This arm carries the right front wheel of a 0.9 kg indoor toy car and lets it rise and fall. Datum: the pivot axis, at the front lug's inner face; x outward, y rearward, z up, in mm.

- Pivot: 2.5 mm steel pin along y, between lugs 17 apart. Swing 4.9° down, 10.7° up.
- Steering knuckle: 15.9 tall, z −5.2 to 10.7, turning ±25.5° on an upright 2.5 mm pin at x 34, y 1. That pin has 26.3 between its clips, from z −10.15 to 16.15.
- Strut: eye with 6 mm bore, 8 long, along y, centred at (15.5, 9.5, 11). A 2.6 x 8 tapping screw and 7 mm washer come from the front.
- Load: 30 N up at the wheel's centre, x 48, which puts up to 97 N into the strut; or 30 N sideways at the tyre's foot, 40 below the pivot.
- One a year.

The wheel's load arrives 48 mm out, while the strut holds the arm only 15.5 mm out, so the web between them does the work. It is 5 mm thick with one lightening hole. The side knock loads it most: 30 N x 40 mm / 60 mm³ = 20 MPa where it narrows to the fork, under half of what breaks printed PA12.

The outer end is a fork 7 mm wide, open 16.5 mm for the knuckle, which leaves 0.3 mm of play at each face. Over its ears it measures 26 mm, which leaves 0.3 mm of play between the pin's clips. The inner barrel is 16.4 mm long, again with 0.3 mm at each lug.

The strut's eye turns on a hollow 5.8 mm spigot on an upright lug. The spigot is 8.6 mm long, so the washer closes on it and leaves the eye free.

A single arm doesn't pay for a mould, so it is printed in nylon powder. Both pin bores are then reamed to 2.55 mm.

The part in CadQuery (millimetres):

```python
"""Right arm, in the car's frame: the left arm is drawn and then mirrored, so outward is -x.

The brief's datum lies at (-22, -93, 40).
"""

import cadquery as cq

GAP = 0.3  # running play between printed faces
PILOT_D = 2.1
PIVOT_RUN_D = 2.55
PIVOT_GRIP = 26
FRONT_Y = -92
KINGPIN_X = 56
ARM_X, ARM_Z, ARM_FRONT, ARM_REAR, ARM_D = 22, 40, -93, -76, 6.4  # arm's pivot, between the lugs
FORK_EAR = 4.5
ARM_WEB = 5
STRUT_LUG = 4.5
FORK_LOW, FORK_HIGH = 34.5, 51  # inside of the fork
EYE_D = 9.4
EYE_L = 8
SPIGOT_D = 5.8
FRONT_EYE = cq.Vector(37.5, -83.5, 51)


def block(x, y, z):
    """A block between two values on each axis."""
    return cq.Workplane("XY", origin=(x[0], y[0], z[0])).box(x[1] - x[0], y[1] - y[0], z[1] - z[0], centered=False)


def peg(plane, at, d, length):
    """A round boss that starts at a point and runs along the plane's normal."""
    return cq.Workplane(plane, origin=at).circle(d / 2).extrude(length)


def bore(plane, at, d, length, lead=0.3):
    """The tool for a hole with a lead-in at the mouth."""
    tool = peg(plane, at, d, length)
    mouth = cq.Solid.makeCone(d / 2 + lead, d / 2, lead, cq.Vector(*at), tool.plane.zDir)
    return tool.union(cq.Workplane(obj=mouth))


def spigot(body, eye):
    """The shoulder and hollow spigot that a strut's eye turns on; it points to the nose."""
    start = (eye.x, eye.y + EYE_L / 2 + GAP, eye.z)
    end = (eye.x, eye.y - EYE_L / 2 - GAP, eye.z)
    return (
        body.union(peg("ZX", start, EYE_D - 1, 2))
        .union(peg("XZ", start, SPIGOT_D, EYE_L + 2 * GAP))
        .cut(bore("ZX", end, PILOT_D, EYE_L + GAP))
    )


def make_left_arm():
    front, rear = ARM_FRONT + GAP, ARM_REAR - GAP
    lug_y, fork_x = FRONT_EYE.y + EYE_L / 2 + GAP, KINGPIN_X - 5.5
    arm = peg("ZX", (ARM_X, front, ARM_Z), ARM_D, rear - front)

    web = [
        (ARM_X, front),
        (28, front),
        (34, FRONT_Y - 3.5),
        (fork_x, FRONT_Y - 3.5),
        (fork_x, FRONT_Y + 3.5),
        (FRONT_EYE.x + 2, lug_y + STRUT_LUG),
        (29, lug_y + STRUT_LUG),
        (27, rear),
        (ARM_X, rear),
    ]
    arm = arm.union(cq.Workplane("XY", origin=(0, 0, ARM_Z)).polyline(web).close().extrude(ARM_WEB / 2, both=True))
    window = (
        cq.Workplane("XY", origin=(0, 0, ARM_Z))
        .polyline([(28, -89), (41, -90), (37, -83), (28, -83)])
        .close()
        .extrude(ARM_WEB, both=True)
        .edges("|Z")
        .fillet(1.5)
    )
    arm = arm.cut(window)

    low, high = FORK_LOW - FORK_EAR, FORK_LOW - FORK_EAR + PIVOT_GRIP
    fork = [
        (fork_x - 6, ARM_Z - 3),
        (fork_x - 2, low),
        (KINGPIN_X, low),
        (KINGPIN_X, high),
        (fork_x - 2, high),
        (fork_x - 6, ARM_Z + 4),
    ]
    arm = (
        arm.union(cq.Workplane("XZ", origin=(0, FRONT_Y, 0)).polyline(fork).close().extrude(3.5, both=True))
        .union(peg("XY", (KINGPIN_X, FRONT_Y, low), 7, PIVOT_GRIP))
        .cut(block((fork_x, KINGPIN_X + 4), (FRONT_Y - 4, FRONT_Y + 4), (FORK_LOW, FORK_HIGH)))
    )

    lug = [
        (29, ARM_Z),
        (FRONT_EYE.x + 2, ARM_Z),
        (FRONT_EYE.x + 3, FRONT_EYE.z + 2),
        (FRONT_EYE.x - 3.5, FRONT_EYE.z + 2),
    ]
    arm = arm.union(cq.Workplane("XZ", origin=(0, lug_y, 0)).polyline(lug).close().extrude(-STRUT_LUG))
    arm = spigot(arm, FRONT_EYE)

    return arm.cut(bore("ZX", (ARM_X, front, ARM_Z), PIVOT_RUN_D, rear - front)).cut(
        bore("YX", (KINGPIN_X, FRONT_Y, high), PIVOT_RUN_D, PIVOT_GRIP)
    )


result = make_left_arm().mirror("YZ")
```
